A vacuum coater turns one 200 mm wafer at 20 rpm while lamps above heat it to about 200 °C. The wafer lies in a ring, and this part carries that ring from the rotation hub. The operator hooks the ring on and off through the front door, in one straight sideways move. It must not slip off while turning.

Heights are from the wafer's lower face. The hub sits on top of the part, on the axis; it is 32 mm across, with a 19.9 mm spigot below. Three posts rise from the ring on a 252 mm circle, 120° apart. Each has a 6 mm neck from 40 to 45.5 mm, between a 10 mm body and a 10 mm head. The lamp pan's rim is at 55 mm. Ring, posts and wafer weigh 1.2 kg. Leave most of the wafer open to the lamps. We build 20 a year.

The ring has to hang safely yet come off by hand, so each post hangs by its head in a slot. The three 6.6 mm slots all open toward the same side, which lets the ring leave in one straight move. At each slot's end a 10.5 mm seat, 1.5 mm deep, holds the head. The ring must rise 1.5 mm to get free, and the necks allow 3 mm.

The part is laser-cut from 4 mm stainless 304, which needs no tool at 20 a year and stands the heat in vacuum. The seats are then milled, with the sheet screwed down through three 6.6 mm holes.

Three tapering arms, instead of a disc, leave about 70% of the wafer open to the lamps. Each carries 1.2 × 9.81 / 3 = 4 N at 110 mm from the hub's edge. That is about 4 MPa at the root, and the tip droops less than 0.1 mm. A 20 mm centre hole locates the hub's spigot for welding.

The model, in build123d:

```python
"""Holder spider."""

from functools import cache
from math import cos, radians, sin, tan
from build123d import *

UP = (0, 0, 1)
DOWN = (0, 0, -1)
RIGHT = (1, 0, 0)
ORIGIN = (0, 0, 0)
CUT = Mode.SUBTRACT
CLEAR = {3: 3.4, 4: 4.5, 5: 5.5, 6: 6.6, 8: 9, 10: 11, 12: 13.5, 16: 17.5}
HANGER_CIRCLE = 252
SPIDER_T = 4
SPIDER_HOLES = 190  # they hold the spider down for milling
HOOK_SEAT = 1.5
HOOK_SLOT = 44


def at(x=0, y=0, z=0, way=UP, turn=0):
    """A place whose z points along way and, where way is level, whose y points up; then turned about its z."""
    across = Vector(UP).cross(Vector(way))
    return Location(Plane((x, y, z), x_dir=across if across.length > 1e-9 else RIGHT, z_dir=way)) * Rot(0, 0, turn)


def radial(r, angle, z=0, centre=(0, 0)):
    return (centre[0] + r * cos(radians(angle)), centre[1] + r * sin(radians(angle)), z)


def circle_of(n, d, z=0, start=0, centre=(0, 0)):
    """n points on a circle of diameter d."""
    return [radial(d / 2, start + 360 * k / n, z, centre) for k in range(n)]


def span(size, middle=0):
    return (middle - size / 2, middle + size / 2)


def oblong(xs, ys, r=0):
    return [(xs[0], ys[0], r), (xs[1], ys[0], r), (xs[1], ys[1], r), (xs[0], ys[1], r)]


def outline(corners):
    """A sketch through corners (x, y) or (x, y, radius)."""
    stations = []
    for k, corner in enumerate(corners):
        here, r = Vector(corner[:2]), corner[2] if len(corner) > 2 else 0
        back, on = ((Vector(other[:2]) - here).normalized() for other in (corners[k - 1], corners[(k + 1) % len(corners)]))
        half = radians(back.get_angle(on)) / 2
        stations.append([here + back * (r / tan(half)), here + (back + on).normalized() * (r / sin(half) - r), here + on * (r / tan(half))] if r else [here])
    with BuildSketch() as sketch:
        with BuildLine():
            for before, station in zip(stations[-1:] + stations, stations):
                if (station[0] - before[-1]).length > 1e-6:
                    Line(before[-1], station[0])
                if len(station) == 3:
                    ThreePointArc(*station)
        make_face()
    return sketch.sketch


def prism(corners, depth, place=Location(), mode=Mode.ADD):
    extrude(place * outline(corners), amount=depth, dir=Plane(place).z_dir, mode=mode)


def block(xs, ys, zs, mode=Mode.ADD, r=0):
    prism(oblong(xs, ys, r), abs(zs[1] - zs[0]), Pos(0, 0, min(zs)), mode)


def rod(d, starts, length, way=UP, mode=Mode.ADD):
    with Locations(*[at(*start, way) for start in (starts if isinstance(starts, list) else [starts])]):
        Cylinder(d / 2, length, align=(Align.CENTER, Align.CENTER, Align.MIN), mode=mode)


def drill(d, starts, depth, way=UP):
    rod(d, starts, depth, way, CUT)


@cache
def make_holder_spider():
    """The posts' necks slide into three slots, and their heads drop into seats. The underside lies on z = 0, 43 mm above the wafer's lower face."""
    reach = HANGER_CIRCLE / 2 + 11
    corners = [corner for a in (90, 210, 330) for corner in ((*radial(11, a - 90, 0, radial(reach, a))[:2], 8), (*radial(11, a + 90, 0, radial(reach, a))[:2], 8), (*radial(22, a + 60)[:2], 20))]
    with BuildPart() as piece:
        prism(corners, SPIDER_T)
        drill(20, ORIGIN, SPIDER_T)
        drill(CLEAR[6], circle_of(3, SPIDER_HOLES, 0, 90), SPIDER_T)
        for x, y, _ in circle_of(3, HANGER_CIRCLE, 0, 90):
            block((x - CLEAR[6] / 2, x + HOOK_SLOT), span(CLEAR[6], y), (0, SPIDER_T), CUT, CLEAR[6] / 2)
        drill(10.5, circle_of(3, HANGER_CIRCLE, SPIDER_T, 90), HOOK_SEAT, DOWN)
    return piece.part


result = make_holder_spider()
```
